An underwater thruster without a nozzle needs a base that joins its motor to a flat bracket. Heights run from the bracket's face. The bracket has a centring hole 15.4 mm wide and 2 mm deep, and M3 screws come through it 21 mm apart. The motor's bearing tube has a foot 11.9 mm in diameter, to be bonded at heights 6 to 12, with a 14 mm flange resting above it. Behind the foot, and 1 mm into a recess in it, turns a shaft collar, 8 mm in diameter at heights 2 to 7, whose set screw at height 4.5 must be reached from the side. The motor's lead leaves sideways through a moulded root 6 mm wide, which comes down from the motor to height 3, 7.5 to 11.5 mm out from the axis. A propeller hub turns above height 15. Loads are 13 N of thrust and 0.2 N m of torque, flooded with sea water, and the yearly number is 120.

Side openings, a bore and insert holes crowd into a small block, which suits printing in nylon powder. PA12 stands sea water, and no mould pays at 120 a year.

The base is 31 across and 12 high, so 3 mm stays free below the turning hub. A spigot 15 wide and 1.5 deep centres it on the bracket.

A 12 mm bore runs right through. Its upper half is the socket for the bearing tube's foot and is reamed, because a printed bore is not true enough to aim a shaft. Its lower half leaves 2 mm round the collar. The bond carries 200 N mm / (226 mm² x 6 mm) = 0.15 MPa.

A 3 mm side hole at height 4.5 lets a key reach the set screw. Opposite, a slot 6.6 wide, open at the top, takes the lead's root. Holes of 4 mm hold M3 heat-set inserts, since printed threads would wear.

The model, in OpenSCAD:

```openscad
// Open base.

$fn = 96;

INSERT_D = 4;  // heat-set insert for M3
INSERT_L = 6;
HUB_D = 31;
HUB_H = 12;
HUB_PILOT = [15, 1.5];  // diameter, height
HUB_BOLT_X = 10.5;
COLLAR = [8, 5];  // diameter, length
COLLAR_Z = 2;
LEAD_Z = 6;
LEAD_W = 6.6;
POST_SOCKET = 12;
CHAMFER = 0.4;
eps = 0.01;

// The hub and its pilot, bored through for the post.
module hub() {
    r = HUB_D / 2;
    pilot_r = HUB_PILOT[0] / 2;
    pilot_z = -HUB_PILOT[1];
    socket_r = POST_SOCKET / 2;  // takes the bearing tube, and behind it the shaft's collar

    rotate_extrude()
        polygon([
            [socket_r, pilot_z],
            [pilot_r - CHAMFER, pilot_z],
            [pilot_r, pilot_z + CHAMFER],
            [pilot_r, 0],
            [r - CHAMFER, 0],
            [r, CHAMFER],
            [r, HUB_H],
            [socket_r + CHAMFER, HUB_H],
            [socket_r, HUB_H - CHAMFER]
        ]);
}

difference() {
    hub();

    // heat-set inserts
    for (x = [-HUB_BOLT_X, HUB_BOLT_X])
        translate([x, 0, -eps])
            cylinder(d = INSERT_D, h = INSERT_L + 1.5 + eps);

    // key hole for the collar's screw
    translate([0, 0, COLLAR_Z + COLLAR[1] / 2])
        rotate([-90, 0, 0])
            cylinder(d = 3, h = HUB_D);

    // way for the lead
    translate([-LEAD_W / 2, -HUB_D, LEAD_Z - LEAD_W / 2])
        cube([LEAD_W, HUB_D - 7.2, HUB_H - LEAD_Z + LEAD_W / 2 + eps]);
}
```
